This part lies under the pouch battery of a toy quadcopter and presses it gently upward, so that it cannot rattle in its box. The battery's underside is 14.8 x 18 mm with 2.5 mm corners and edges rounded by 1.2 mm, and it lies 0.3 mm above a flat plastic floor of 18.2 x 18.2 mm; with age the pouch bulges, most of all in its middle, and should be free to use that 0.3 mm. 200,000 a year are needed, for dry use.

The two demands pull apart: press on the battery, yet leave its middle free. A frame does both. It is die cut from self-adhesive foam 0.5 mm thick, which the 0.3 mm gap squeezes by 0.2 mm.

The outline is 14.4 x 17.6 mm with 2.5 mm corners, so it stays 0.2 mm inside the battery's edge. The web is 3 mm wide. Its outer 1 mm lies under the battery's rounded edge, and the inner 2 mm bears on the flat. That leaves a window of 8.4 x 11.6 mm, into which the pouch can bulge down to the floor.

The adhesive holds the frame to the floor of the box during assembly.

CAD program (build123d, mm):

```python
"""Cell cushion."""

from build123d import *

CELL_R = (2.5, 1.2)
CUSHION, CUSHION_WEB = (14.4, 17.6, 0.5), 3  # a frame between the pouch and the floor
DIE_CUT_R = 0.8


def die_cut(wide, long, thick, corner=DIE_CUT_R, web=None):
    """A pad, or a frame whose web has that width."""
    with BuildPart() as part:
        with BuildSketch():
            RectangleRounded(wide, long, corner)
            if web:
                RectangleRounded(wide - 2 * web, long - 2 * web, DIE_CUT_R, mode=Mode.SUBTRACT)
        extrude(amount=thick)
    return part.part


result = die_cut(*CUSHION, CELL_R[0], CUSHION_WEB)
```
